Half of a toy gear motor's case. Positions (x, y) from the output axis; depths from the seam; mm.

- Output journal, 21.6 across, depth 5 to 8.
- Free ends of 2 mm steel pins: (-15, 0), (-25.9, -1), (-37.9, 0.7), depth 6.9; (-47.4, 5.9), 10.9; (-56, 16.7), (-72.4, 16), 15.1.
- Gears within 16 of (-64, 16) to depth 13, within 8.5 of (-47.4, 5.9) to 10, elsewhere to 6.1. Round each pin they leave 4.5 across free, down to their hubs: in the pins' order at 3.6, 3.6, 5, 7.8, 13 and 13.
- Motor shaft, 2 across, at (-64, 16), to depth 13.1; its pinion must not walk off.
- Encoder board, y = 7.2 to 8.2: outer edge at depth 18.4, x = -77 to -57.5, to be held. Its optical fork, x = -74.4 to -70.4, stands up to y = 13.4 and reaches depth 15.15.
- Other half: spigots 2.9 x 3.6 at (-12.3, ±9.4), (-44.5, -9), (-44.4, 16.7), taking 1.4 mm screws; fifth screw at (-74, -0.9).
- Trapped carrier: 2.2 mm hole at (-80, 27). Its own wall closes the case from 36° round (-64, 16), radius 18.3, over the top and down the rear, x = -82.5, to y = 3; it reaches depth 11.95 as far as 132°, from there 10.55. Outer face of its plate, under the fifth screw: depth 6.6.
- Socket in the carrier, to be locked: keyway 3.15 x 1.95 at (-88, 10.4), from depth 8 in to 5.05.
- Kit pins, 4.8: y = -8, x = -72, -64, -56, brick face at depth 12.05 (studs up to y = -2.3); and y = 16, x = -8, -16, -24, centred on the seam.

A stalled output puts 55 N on the first pin, 30 N on the journal. Greased, indoors. 100,000 yearly.

The shell must close over six pins that already stand in other mouldings, and moulded lengths vary. Only one spigot centres it, at (-12.3, -9.4), with 0.03 of play. The one at (-44.5, -9) has an oblong seat that only stops turning, and the other two merely guide. The pins' seats are 2.03 across but 0.2 longer, so they forgive length while their flanks take the gears' push. The first pin's 55 N on 2 × 2.7 mm of seat is about 10 MPa, which ABS bears.

ABS, injection moulded with 1.4 walls, is stiff and shrinks little. The nose is a ring with a 21.7 bore as a plain bearing. A drum 36 across and 20 deep covers the first gears, while the rest of the case stays 8 to 12 deep, so that kit beams lie close. A ribbed peg grips the carrier's hole. Screw heads sink into the outside, and lugs with 4.9 holes take the kit's pins.

CAD program (FreeCAD, mm):

```python
"""Gear shell; the motor shell is the case's other half. Origin on the output axis, at the seam. Built toward +z, then mirrored, so that the finished shell's depths run toward -z."""

import FreeCAD as App
import Part
from FreeCAD import Vector
from math import acos, atan2, cos, degrees, dist, radians, sin, sqrt, tan

PITCH = 8
DRAFT, BOSS_DRAFT = 0.6, 1.5  # walls lean from each parting
SHUT_OFF = 3  # lean of the edges at which the halves of a mould shut on each other
BEAM_H = 7.4
BEAM_W = 7.9  # along the holes
HOLE_D = 4.9  # at its waist
RECESS_D, RECESS_DEPTH, RECESS_DRAFT = 6.2, 0.8, 4
POCKET_H, POCKET_RING, POCKET_DEPTH = 5.4, 3.65, 3  # coring between two holes
POCKET_R = 0.3
WALL = 1.4
SEAM = 0.05  # line between two mouldings; the two shells meet on the middle plane
SLIP = 0.15  # least play of a moulded slip fit
SNUG = 0.03  # play of a pilot that places gears; like the gears' bores and the pins' seats, it is formed by ground steel and holds 0.01
CLOCK_RUN, PIN_RUN = 0.3, 0.2  # mouldings differ in length: play along the gear shell's oblong seats for one spigot and for the pins
GUIDE_PLAY = 0.25  # round the two spigots that only guide
LEAD_IN = 0.3
COVE = WALL / 2  # radius of the inside corners
BEVEL = 0.9  # on the ends of the shells' walls beside the carrier; it runs out toward the roof
CASE_R = 12  # 0.5 fuller than the hub, so that its bearing keeps a wall
CASE_HALF, CASE_EDGE = 8, 0.6
BODY_HALF, BODY_R, BODY_EDGE = 12 - SEAM, 18.3, 1
DRUM, DRUM_R, DRUM_HALF = (-64, 16), 18, 20
BULGE_R, BROW_R, BROW_FROM, BODY_BOTTOM = 10.2, 12.2, -30, -4.3
REAR_X, REAR_TOP, REAR_R = -82.5, 29.5, 2.5
REAR_FOOT = 3  # where the carrier's rear wall ends
BAND_FROM = 36
BAND_TO = 132
BAND_OUT = 17.6
BLOCK_HALF = 8
EAR_X, EAR_LOW, EAR_TOP, EAR_R = -93.5, 6, 15.5, 2
KEY_AT, KEY_SIZE, KEY_TIP = (-88, 10.4), (3, 1.8), 5.2  # locks the socket
NOSE_LUG, GUSSET = (-2 * PITCH, 2 * PITCH), 35
DRUM_LUG = (DRUM[0], -PITCH)  # one on each shell, between the bricks
JOURNAL_D, JOURNAL_PLAY = 21.6, 0.1  # journal and bearing are tuned in their moulds to 0.02
JOURNAL_END = PITCH - BEAM_W / 2 + RECESS_DEPTH  # the arm's pins snap behind it
PLATE_IN = -5.1
PLATE_OUT = -6.6
SHAFT_D = 2
PINION_GUARD = 0.6
BOSS_D = 4
END_PLAY = 0.1
GEAR_HALF = 3.6
SECOND_END = 5
LONG_GEAR_PIN_L = 20
SHORT_GEAR_PIN_L = 10
PIN_FLOOR, LONG_PIN_FLOOR = 7.1, 9.1  # the pins are pressed down to these floors of the motor shell
FIRST_HUB = -13
WHEEL_HUB = -7.8
SCREW_HOLE = 1.55
SCREW_SINK_D = 2.9
CASE_SCREWS, BROW_SCREW, BODY_SCREW = ((-12.3, 9.4), (-12.3, -9.4), (-44.5, -9)), (-44.4, 16.7), (-74, -0.9)
SCREW_SEAT = 5
BODY_SCREW_SEAT = 7.9
SINK_BOSS_D = 4.8
SPIGOT_D, SPIGOT_L = 2.9, 3.6  # on four screw bosses; they guide the gear shell before it meets the pins, and two of them place it
PEG_D, PEG_L, PEG_CRUSH, PEG_RIB = 2.2, 2.6, 0.1, 0.5  # four crush ribs on each peg
BOARD_LOW = 7.2
BOARD_T = 1
BOARD_W = 11.8
SLOT_WALL = 1.1
PRESSURE = radians(20)
# gears: teeth, module, profile shift
PINION, FIRST_IDLER, ENCODER = (10, 0.4, 0.4), (30, 0.4, -0.4), (32, 0.4, -0.4)
WHEEL_1, PINION_1 = (40, 0.4, 0), (9, 0.6, 0.4)
WHEEL_2, PINION_2 = (27, 0.6, -0.3), (10, 0.8, 0.25)
WHEEL_3, PINION_3 = (20, 0.8, -0.1), (10, 0.9, 0.4)
LAST_IDLER, HUB_GEAR = (13, 0.9, 0.3), (20, 0.9, -0.1)
IDLER_ANGLE, SECOND_GEAR_Y = 5, 0.7


def involute(angle):
    return tan(angle) - angle


def centres(a, b):
    """Centre distance of two shifted gears."""
    (teeth_a, module, shift_a), (teeth_b, _, shift_b) = a, b
    teeth = teeth_a + teeth_b
    want, angle = involute(PRESSURE) + 2 * tan(PRESSURE) * (shift_a + shift_b) / teeth, PRESSURE
    for _ in range(8):
        angle -= (involute(angle) - want) / tan(angle) ** 2
    return module * teeth / 2 * cos(PRESSURE) / cos(angle)


def polar(origin, radius, angle):
    return origin[0] + radius * cos(radians(angle)), origin[1] + radius * sin(radians(angle))


def heading(a, b):
    return degrees(atan2(b[1] - a[1], b[0] - a[0]))


def apex(a, from_a, b, from_b):
    """The corner of a triangle that lies left of the line from a to b."""
    base = dist(a, b)
    return polar(a, from_a, heading(a, b) + degrees(acos((from_a**2 + base**2 - from_b**2) / (2 * from_a * base))))


def ahead(a, distance, y):
    """The point at height y that lies so far from a, toward the hub."""
    return a[0] + sqrt(distance**2 - (y - a[1]) ** 2), y


HUB = (0, 0)
AT_IDLER = polar(DRUM, centres(PINION, FIRST_IDLER), IDLER_ANGLE)
AT_ENCODER = polar(DRUM, centres(PINION, ENCODER), 180)
AT_1 = ahead(AT_IDLER, centres(FIRST_IDLER, WHEEL_1), BODY_BOTTOM + BULGE_R)
AT_2 = ahead(AT_1, centres(PINION_1, WHEEL_2), SECOND_GEAR_Y)
AT_LAST = polar(HUB, centres(LAST_IDLER, HUB_GEAR), 180)
AT_3 = apex(AT_LAST, centres(PINION_3, LAST_IDLER), AT_2, centres(PINION_2, WHEEL_3))
CASE_ROOM, BODY_ROOM, DRUM_ROOM = CASE_HALF - WALL, BODY_HALF - WALL, DRUM_HALF - WALL
CORNER = (REAR_X + REAR_R, REAR_TOP - REAR_R)
SEAT = BEAM_W / 2 - RECESS_DEPTH
LUG_IN = BODY_HALF - BEAM_W
SCREWS = [*((at, CASE_HALF, SCREW_SEAT) for at in CASE_SCREWS), (BODY_SCREW, BODY_HALF, BODY_SCREW_SEAT), (BROW_SCREW, BODY_HALF, SCREW_SEAT)]
SPIGOTS = [*CASE_SCREWS, BROW_SCREW]
PILOT, CLOCK = CASE_SCREWS[1:]  # the spigot that centres the gear shell, and the one in an oblong seat that keeps it from turning
BROW = polar(AT_1, BULGE_R - BROW_R, BROW_FROM)
FORK_X = AT_ENCODER[0]
Z = Vector(0, 0, 1)


def arc(centre, radius, start, end):
    """Start, middle and end of an arc."""
    return [Vector(*polar(centre, radius, angle)) for angle in (start, (start + end) / 2, end)]


def outline(*parts):
    """The edges of a closed counterclockwise outline: arcs and single points, joined by straight lines."""
    edges = []
    for part, after in zip(parts, parts[1:] + parts[:1]):
        if len(part) == 3:
            edges.append(Part.Arc(*part).toShape())
        if (after[0] - part[-1]).Length > 1e-6:
            edges.append(Part.LineSegment(part[-1], after[0]).toShape())
    return edges


def inward(edge, parameter):
    along = edge.tangentAt(parameter)
    return Vector(-along.y, along.x, 0)


def drafted(edges, start, end, draft=DRAFT):
    """The outline drawn from z = start to z = end, narrowing as it goes. Its arcs run smoothly into their neighbours."""
    inset, floor, roof = abs(end - start) * tan(radians(draft)), Vector(0, 0, start), Vector(0, 0, end)
    corners = []
    for before, after in zip(edges[-1:] + edges[:-1], edges):
        m, n = inward(before, before.LastParameter), inward(after, after.FirstParameter)
        corners.append(after.valueAt(after.FirstParameter) + (m + n) * (inset / (1 + m.dot(n))) + roof)
    faces, rim = [], []
    for edge, c, d in zip(edges, corners, corners[1:] + corners[:1]):
        first, last = edge.FirstParameter, edge.LastParameter
        a, b = edge.valueAt(first) + floor, edge.valueAt(last) + floor
        if isinstance(edge.Curve, Part.Circle):
            middle = (first + last) / 2
            rim.append(Part.Arc(c, edge.valueAt(middle) + inward(edge, middle) * inset + roof, d).toShape())
            faces.append(Part.LineSegment(a, c).toShape().revolve(edge.Curve.Center, edge.Curve.Axis, degrees(last - first)))
        else:
            rim.append(Part.LineSegment(c, d).toShape())
            faces.append(Part.Face(Part.makePolygon([a, b, d, c, a])))
    faces.append(Part.Face(Part.Wire([edge.translated(floor) for edge in edges])))
    faces.append(Part.Face(Part.Wire(rim)))
    return Part.Solid(Part.Shell(faces))


def post(at, d, start, end, draft=DRAFT):
    """A round boss or core pin along z, d across at its start."""
    base, way, length = Vector(*at, start), Vector(0, 0, 1 if end > start else -1), abs(end - start)
    if draft:
        return Part.makeCone(d / 2, d / 2 - length * tan(radians(draft)), length, base, way)
    return Part.makeCylinder(d / 2, length, base, way)


def bore(at, d, mouth, floor, lead=LEAD_IN, draft=0):
    """A hole along z with a lead-in at its mouth."""
    return post(at, d, mouth, floor, draft).fuse(post(at, d + 2 * lead, mouth, mouth + (lead if floor > mouth else -lead), 45))


def oblong(at, d, run, angle, mouth, floor, draft=0):
    """A seat along z that is d across and longer by run along the angle, with a lead-in at its mouth."""
    seat = drafted(slot_outline(run, d), mouth, floor, draft)
    lead = drafted(slot_outline(run, d + 2 * LEAD_IN), mouth, mouth + (LEAD_IN if floor > mouth else -LEAD_IN), 45)
    return seat.fuse(lead).rotated(Vector(0, 0, 0), Z, angle).translated(Vector(*at, 0))


def crowned(solid, radius):
    """The solid with its top edges rounded."""
    return solid.makeFillet(radius, max(solid.Faces, key=lambda face: face.CenterOfMass.z).Edges)


def polygon(*points):
    """An outline through points (x, y), or (x, y, radius) where the corner is rounded."""
    corners, parts = [Vector(p[0], p[1], 0) for p in points], []
    for i, corner in enumerate(corners):
        radius = points[i][2] if len(points[i]) == 3 else 0
        if radius:
            u = (corners[i - 1] - corner).normalize()
            v = (corners[(i + 1) % len(corners)] - corner).normalize()
            half = acos(u.dot(v)) / 2
            run, middle = radius / tan(half), (u + v).normalize() * (radius / sin(half) - radius)
            parts.append([corner + u * run, corner + middle, corner + v * run])
        else:
            parts.append([corner])
    return outline(*parts)


def rectangle(x0, x1, y0, y1, left=0, right=0):
    """A rectangle; left and right are the radii of its corners."""
    return polygon((x0, y0, left), (x1, y0, right), (x1, y1, right), (x0, y1, left))


def slot_outline(run, width):
    return outline(arc((run / 2, 0), width / 2, -90, 90), arc((-run / 2, 0), width / 2, 90, 270))


def funnel(x0, x1, y0, y1, mouth, way):
    """The lead-in of a square slot that runs from its mouth toward +z (way = 1) or -z."""
    return drafted(rectangle(x0 - LEAD_IN, x1 + LEAD_IN, y0 - LEAD_IN, y1 + LEAD_IN), mouth, mouth + way * LEAD_IN, 45)


def recess(at, side):
    return post(at, RECESS_D, side * BEAM_W / 2, side * SEAT, RECESS_DRAFT)


def pin_hole():
    """The room for a pin through a beam's width, with a recess at each mouth."""
    return [tool for s in (1, -1) for tool in (post(HUB, HOLE_D, 0, s * SEAT, -DRAFT), recess(HUB, s))]


def pocket_pair():
    """The waisted pockets that core a beam out between two holes, one in each face."""
    y = POCKET_H / 2 - POCKET_R
    x = PITCH / 2 - sqrt((POCKET_RING + POCKET_R) ** 2 - y**2)
    lean = heading((x, -y), (PITCH / 2, 0))
    waist = outline(
        arc((x, -y), POCKET_R, -90, lean),
        arc((PITCH / 2, 0), POCKET_RING, 180 + lean, 180 - lean),
        arc((x, y), POCKET_R, -lean, 90),
        arc((-x, y), POCKET_R, 90, 180 + lean),
        arc((-PITCH / 2, 0), POCKET_RING, lean, -lean),
        arc((-x, -y), POCKET_R, 180 - lean, 270),
    )
    return [drafted(waist, s * BEAM_W / 2, s * (BEAM_W / 2 - POCKET_DEPTH)) for s in (1, -1)]


def case_outline(inset=0):
    """The narrow gear case, from the nose back into the body."""
    r, heel = CASE_R - inset, CASE_SCREWS[2]
    heel_r = CASE_R + heel[1] - inset
    rise = polar(polar(heel, heel_r, 225), 14, 135)
    return outline(arc(HUB, r, -90, 90), [Vector(rise[0], r, 0)], [Vector(*rise, 0)], arc(heel, heel_r, 225, 270))


def body_outline(inset=0):
    """The body round the DC motor and the first stage, with its square back; the crown over the drum stands out from it."""
    slope = heading(DRUM, BROW) + degrees(acos((BODY_R - BROW_R) / dist(DRUM, BROW)))
    top = REAR_TOP - inset
    shoulder = DRUM[0] + (BODY_R - inset - (top - DRUM[1]) * sin(radians(slope))) / cos(radians(slope))
    return outline(
        arc(AT_1, BULGE_R - inset, -90, BROW_FROM),
        arc(BROW, BROW_R - inset, BROW_FROM, slope),
        [Vector(shoulder, top, 0)],  # the carrier's band takes this corner away
        arc(CORNER, REAR_R - inset, 90, 180),
        arc((CORNER[0], BODY_BOTTOM + REAR_R), REAR_R - inset, 180, 270),
    )


def body_crown():
    """What is left of the drum's round above the square back, behind the carrier's band."""
    return crowned(post(DRUM, 2 * BODY_R, 0, BODY_HALF), BODY_EDGE).common(Part.makeBox(14, 20, 20, Vector(-80, 20, -1)))


def on_lug(solid, centre, way):
    """Lays a solid on the nose lug (way = 1) or, upside down, on a drum lug (-1)."""
    return solid.rotated(Vector(0, 0, 0), Z, 90 - 90 * way).translated(Vector(*centre, 0))


def lug_outline():
    """Three holes long, with a gusset at one end; its root lies in the shell's wall."""
    r, root = BEAM_H / 2, -PITCH / 2 - 1.1
    return outline(
        arc((-PITCH, 0), r, 90, 180),
        [Vector(-PITCH - r, root, 0)],
        [Vector(PITCH + (r - root * sin(radians(GUSSET))) / cos(radians(GUSSET)), root, 0)],
        arc((PITCH, 0), r, GUSSET, 90),
    )


def gusset_pocket():
    return polygon((PITCH + 2.3, -3.6, POCKET_R), (PITCH + 5.7, -3.6, POCKET_R), (PITCH + 3.7, -0.8, POCKET_R))


def carrier_seat():
    """What the shells leave open for the carrier's ribbed band and its rear wall. Each wall ends in a leaning bevel outside, and a land that meets the carrier."""
    top, clear = BODY_HALF + SEAM, 0.6  # clear: what the opening's edges lean in up to the roof
    brow = polar(polar(DRUM, BODY_R, BAND_FROM), BEVEL, BAND_FROM - 90)
    band = polygon(DRUM, *(polar(brow, run, BAND_FROM - 45) for run in (-3, 2)), polar(DRUM, 28, 70), polar(DRUM, 28, BAND_TO + degrees((clear - 0.1) / BAND_OUT)))
    foot = (REAR_X - clear, REAR_FOOT - BEVEL - clear)
    rear = polygon(foot, polar(foot, 5, 45), DRUM, (DRUM[0], 38), (foot[0], 38))
    bevelled = [drafted(band, 0, top, SHUT_OFF), drafted(rear, 0, BODY_ROOM, SHUT_OFF)]
    land = polygon(DRUM, polar(DRUM, 20, BAND_FROM), polar(DRUM, 20, 60))
    lands = [drafted(land, 0, top), drafted(rectangle(REAR_X, DRUM[0], REAR_FOOT, DRUM[1]), 0, BODY_ROOM)]
    return bevelled + lands


def shell_rooms():
    rooms = drafted(case_outline(WALL), 0, CASE_ROOM), drafted(body_outline(WALL), 0, BODY_ROOM), post(DRUM, 2 * (DRUM_R - WALL), 0, DRUM_ROOM)
    return [crowned(room, COVE) for room in rooms]


def socket_key():
    """The key hangs from the ear's roof; its tip is bevelled."""
    (kx, ky), (kw, kh), neck = KEY_AT, KEY_SIZE, KEY_TIP + LEAD_IN
    lean = (BODY_ROOM - neck) * tan(radians(DRAFT))
    x, y = kw / 2 - lean, kh / 2 - lean
    stem = drafted(rectangle(kx - kw / 2, kx + kw / 2, ky - kh / 2, ky + kh / 2), BODY_ROOM, neck)
    tip = drafted(rectangle(kx - x, kx + x, ky - y, ky + y), neck, KEY_TIP, 45 + DRAFT / 2)
    return stem, tip


def shell_half():
    """All that the two shells share, built from the seam toward +z."""
    shell = crowned(drafted(case_outline(), 0, CASE_HALF), CASE_EDGE)
    shell = shell.fuse(crowned(drafted(body_outline(), 0, BODY_HALF), BODY_EDGE))
    shell = shell.fuse(body_crown())
    shell = shell.fuse(crowned(post(DRUM, 2 * DRUM_R, BODY_ROOM, DRUM_HALF), BODY_EDGE))
    shell = shell.fuse(on_lug(drafted(lug_outline(), 0, BEAM_W / 2), NOSE_LUG, 1))
    shell = shell.fuse(on_lug(drafted(lug_outline(), LUG_IN, BODY_HALF), DRUM_LUG, -1))
    ear = rectangle(EAR_X, REAR_X + 1.2, EAR_LOW, EAR_TOP, left=EAR_R)  # covers the socket's key
    shell = shell.fuse(drafted(ear, BLOCK_HALF + SEAM, BODY_HALF)).removeSplitter()
    for room in shell_rooms() + carrier_seat():
        shell = shell.cut(room)
    shell = shell.cut(drafted(rectangle(EAR_X + WALL, REAR_X + 1, EAR_LOW + WALL, EAR_TOP - WALL, 0.6, 0.6), BLOCK_HALF, BODY_ROOM))
    for part in socket_key():
        shell = shell.fuse(part)
    # ribbed peg into the carrier
    rib = Part.makeBox(2 * PEG_D, PEG_RIB, PEG_L, Vector(-PEG_D, -PEG_RIB / 2, 0))
    ribs = rib.fuse(rib.rotated(Vector(0, 0, 0), Z, 90)).common(Part.makeCylinder((PEG_D + PEG_CRUSH) / 2, PEG_L))
    peg = ribs.fuse(Part.makeCylinder((PEG_D - SLIP) / 2, PEG_L)).removeSplitter()
    shell = shell.fuse(peg.translated(Vector(*CORNER, BODY_ROOM - PEG_L)))
    # plain bearing of the hub: the nose's wall runs on as a ring, clear of the bosses behind it
    ring = post(HUB, 2 * CASE_R, CASE_ROOM, JOURNAL_END + 0.2, 0).common(drafted(case_outline(0.5), 0, CASE_ROOM))
    shell = shell.fuse(ring).removeSplitter()
    shell = shell.cut(bore(HUB, JOURNAL_D + JOURNAL_PLAY, CASE_HALF, 0, draft=-DRAFT))
    # lugs: pin holes, and coring between them
    for (x, y), z in ((NOSE_LUG, 0), (DRUM_LUG, PITCH)):
        tools = [tool.translated(Vector(x + k * PITCH, y, z)) for k in (-1, 0, 1) for tool in pin_hole()]
        tools += [tool.translated(Vector(x + k * PITCH, y, z)) for k in (-0.5, 0.5) for tool in pocket_pair()]
        for tool in tools:
            shell = shell.cut(tool)
    for centre, way, face, depth in ((NOSE_LUG, 1, BEAM_W / 2, -1), (DRUM_LUG, -1, BODY_HALF, -1), (DRUM_LUG, -1, LUG_IN, 1)):
        shell = shell.cut(on_lug(drafted(gusset_pocket(), face, face + depth * POCKET_DEPTH), centre, way))
    return shell.removeSplitter()


def brow_boss(d):
    """The boss of the screw between bulge and drum, which merges with the sloping wall."""
    return post(BROW_SCREW, d, BODY_ROOM, 0).common(drafted(body_outline(WALL / 2), 0, BODY_ROOM))


# The pins' seats are oblong, along the case or toward the peg that places the carrier; their flanks bear the teeth's drive
seats = [(AT_2, CASE_ROOM, SECOND_END, PIN_FLOOR, 0), *((at, CASE_ROOM, GEAR_HALF, PIN_FLOOR, 0) for at in (AT_3, AT_LAST))]
seats += [(AT_1, BODY_ROOM, -WHEEL_HUB, LONG_GEAR_PIN_L - LONG_PIN_FLOOR + SLIP, 0)]
seats += [(at, DRUM_ROOM, -FIRST_HUB, SHORT_GEAR_PIN_L - PLATE_IN + SLIP, heading(at, CORNER)) for at in (AT_IDLER, AT_ENCODER)]
edge, top = BOARD_W - PLATE_OUT, BOARD_LOW + BOARD_T
shell = shell_half()
for boss in [post(at, SINK_BOSS_D, CASE_ROOM, 0) for at in CASE_SCREWS] + [brow_boss(SINK_BOSS_D)]:
    shell = shell.fuse(boss)
shell = shell.fuse(post(BODY_SCREW, SINK_BOSS_D, BODY_ROOM, -PLATE_OUT)).removeSplitter()
for at, face, seat in SCREWS:
    shell = shell.cut(post(at, SCREW_HOLE, seat, 0, -1)).cut(post(at, SCREW_SINK_D, seat, face, -DRAFT))
shell = shell.cut(bore(PILOT, SPIGOT_D + SNUG, 0, SPIGOT_L + SLIP, draft=DRAFT))
shell = shell.cut(oblong(CLOCK, SPIGOT_D + SNUG, CLOCK_RUN, heading(CLOCK, PILOT), 0, SPIGOT_L + SLIP, DRAFT))
for at in SPIGOTS:
    if at not in (PILOT, CLOCK):
        shell = shell.cut(bore(at, SPIGOT_D + GUIDE_PLAY, 0, SPIGOT_L + SLIP, draft=DRAFT))
for at, room, hub, floor, angle in seats:  # it slips over the pins' free ends
    shell = shell.fuse(post(at, BOSS_D, room, hub + END_PLAY))
    shell = shell.cut(oblong(at, SHAFT_D + SNUG, PIN_RUN, angle, hub + END_PLAY, floor))
for at in (AT_IDLER, AT_ENCODER):  # cores the two tall bosses out
    shell = shell.cut(post(at, SHAFT_D - 0.4, -FIRST_HUB, DRUM_ROOM, BOSS_DRAFT))
shell = shell.fuse(post(DRUM, BOSS_D + 0.4, DRUM_ROOM, PINION_GUARD - FIRST_HUB, BOSS_DRAFT))  # keeps the pinion from walking off its shaft
shell = shell.cut(post(DRUM, SHAFT_D + 0.4, PINION_GUARD - FIRST_HUB, DRUM_ROOM, BOSS_DRAFT))
# notched rib over the board's outer edge, beside the fork
shell = shell.fuse(drafted(rectangle(FORK_X - WALL / 2, FORK_X + WALL / 2, BOARD_LOW - SLOT_WALL, top + SLOT_WALL), DRUM_ROOM, edge - 1))
notch = (FORK_X - WALL, FORK_X + WALL, BOARD_LOW - SEAM, top + SEAM)
shell = shell.cut(drafted(rectangle(*notch), edge - 1, edge + SEAM)).cut(funnel(*notch, edge - 1, 1))

result = shell.removeSplitter().mirror(Vector(0, 0, 0), Z)
Part.show(result)
```
